- Holds the output bearing of an exoskeleton's joint drive in its housing, and carries the grease seal.
- Datum: the exposed face of the bearing's outer ring. The ring is 70 mm across and lies 1.0 mm below the housing's face. The inner ring starts at 57 mm diameter and turns.
- Housing: 88 mm across, six M3 threads evenly spaced on a 78 mm circle.
- Seal: 50 × 62 × 5 mm, pressed in.
- A stop lug rises 10 mm from the housing's face, midway between two threads, on a 39.5 mm radius. It is an arc 5.6 mm wide with round ends, whose centres lie 12° to either side.
- An arm turns 6.0 mm above the datum; nothing may touch it.
- Load: 78 N m of tilt from the leg, at the knee: 910 N on the shin cuff, 86 mm to the side of the bearing's middle.
- 200 a year.

The piece must press on the bearing and not on the housing. It is turned from 7075 tube in one chucking, then drilled and slotted. An 88 mm flange, 4.35 mm thick, carries a 69.96 mm spigot that stands 1.15 mm proud. The ring lies only 1.0 mm deep, so the flange stays 0.15 mm off the housing and the screws clamp the bearing.

The bore is a plain 62 mm for the seal. The whole piece is 5.5 mm high, which leaves 0.5 mm to the arm. Raised screw heads would rub there, so the six 3.4 mm holes are countersunk to 6.8 mm. The tilt puts 2 × 78 / (6 × 0.039) = 670 N on the most loaded screw.

The lug passes through an arc slot 6.6 mm wide, with 0.5 mm of play on each side. It leaves a 1.2 mm rim outside.

The part in CadQuery (millimetres):

```python
"""Bearing retainer. The datum, the outer ring's exposed face, lies at z = -2; the arm is on the -z side."""

import math
import cadquery as cq


def polar(radius, *angles):
    return [(radius * math.cos(math.radians(a)), radius * math.sin(math.radians(a))) for a in angles]


DRIVE_D = 88
HOUSING_FRONT = -3
RETAINER_FRONT, RETAINER_GAP = -7.5, 0.15  # it stands off the housing, so that its screws clamp the bearing
ROLLER_OD = 70
ROLLER_Z = -2
OUT_SEAL = (50, 62, 5)  # bore, outside, width
STOP_R = 39.5
STOP_ARC = 12
STOP_GROOVE_W = 6.6
RETAINER_SCREWS = (6, 39)  # count, radius


def stop_arc(plane, width):
    """The stop lug's outline."""
    ends = (90 - STOP_ARC, 90, 90 + STOP_ARC)
    outer = polar(STOP_R + width / 2, *ends)
    inner = polar(STOP_R - width / 2, *ends)
    return (
        plane.moveTo(*outer[0])
        .threePointArc(outer[1], outer[2])
        .tangentArcPoint(inner[2], relative=False)
        .threePointArc(inner[1], inner[0])
        .tangentArcPoint(outer[0], relative=False)
        .close()
    )


drive_r = DRIVE_D / 2
spigot_r = (ROLLER_OD - 0.04) / 2
bore_r = OUT_SEAL[1] / 2
flange_back = HOUSING_FRONT - RETAINER_GAP

# The turned ring, with its edge chamfers in the profile
body = (
    cq.Workplane("XZ")
    .polyline([
        (drive_r - 0.4, RETAINER_FRONT),
        (drive_r, RETAINER_FRONT + 0.4),
        (drive_r, flange_back),
        (spigot_r, flange_back),
        (spigot_r, ROLLER_Z - 0.3),
        (spigot_r - 0.3, ROLLER_Z),
        (bore_r, ROLLER_Z),
        (bore_r, RETAINER_FRONT + 0.5),
        (bore_r + 0.5, RETAINER_FRONT),
    ])
    .close()
    .revolve(360, (0, 0, 0), (0, 1, 0))
)

# Countersunk screw holes
count, radius = RETAINER_SCREWS
body = (
    body.faces("<Z")
    .workplane(origin=(0, 0, 0))
    .polarArray(radius, 0, 360, count)
    .cskHole(3.4, 6.8, 90)
)

# The stop lug's groove
groove = stop_arc(cq.Workplane("XY", origin=(0, 0, RETAINER_FRONT)), STOP_GROOVE_W).extrude(5)

result = body.cut(groove)
```
